A connection box for the gripper's cable and air has to be carried on the inner face of a robot's wrist casting. Take the upper fixing hole as datum. The casting has a second hole 100 mm below it, and M6 screws come through both from the far side. The box, 64 x 100 mm and 0.7 kg, stands with its middle 56 mm ahead and 25 mm up, and is held by two M6 screws 38 mm above and below that middle. A cable-tie mount with one M6 screw goes 39 mm ahead and 123 mm down, and takes the pull of the swinging hose. Nobody can reach behind the plate once it is fitted. Quantity: 400 a year.

The three screws of the box and the tie mount must find a thread in the plate itself, since no nut can be held behind it. The two fixing screws come from behind and could take nuts in front, but threads in the plate save these loose pieces. Plate of 6.35 mm gives M6 about six turns, enough for a 0.7 kg box and a tugging hose.

The outline follows what it carries. It is about 115 mm wide and 240 mm high. The top is broad and backs the whole box, and the foot runs down to the tie mount. The box sits ahead of the fixing screws, so the plate reaches some 98 mm forward of them and only 18 mm back. Three plain 8 mm holes lie between the box and the tie mount.

Laser cutting makes this irregular blank without a tool, and the M6 holes are tapped in a jig. Mild steel is tumbled and zinc plated, which keeps the threads free of thick paint.

The part in CadQuery (millimetres):

```python
"""User plate.

The origin is the wrist's pivot, so the upper fixing hole, the brief's datum, lies at (-366, 185).
Ahead is -x, up is +y, and z = 0 is the face that lies on the casting.
"""

import cadquery as cq

HORN_HOLES = [(-366, 185), (-366, 85)]
USER_BOX = (-422, 210)
USER_BOX_SCREWS, USER_TIE = [(0, -38), (0, 38)], (-405, 62)
USER_PLATE_THREADS = [*HORN_HOLES, USER_TIE, *[(USER_BOX[0] + x, USER_BOX[1] + y) for x, y in USER_BOX_SCREWS]]

thickness = 6.35
# Each corner is (x, y, radius).
shape = [(-425, 40, 20), (-348, 50, 8), (-352, 200, 30), (-370, 282, 8), (-464, 282, 8), (-456, 90, 80)]


def user_plate_blank():
    plate = cq.Workplane("XY").polyline([p[:2] for p in shape]).close().extrude(thickness)
    for x, y, r in shape:
        plate = plate.edges(cq.selectors.NearestToPointSelector((x, y, thickness / 2))).fillet(r)
    return (
        plate.faces(">Z").workplane(origin=(0, 0, 0))
        .pushPoints([(-398, 137), (-383, 117), (-403, 102)])
        .hole(8)
    )


result = (
    user_plate_blank()
    .faces(">Z").workplane(origin=(0, 0, 0))
    .pushPoints(USER_PLATE_THREADS)
    .hole(6)
)
```
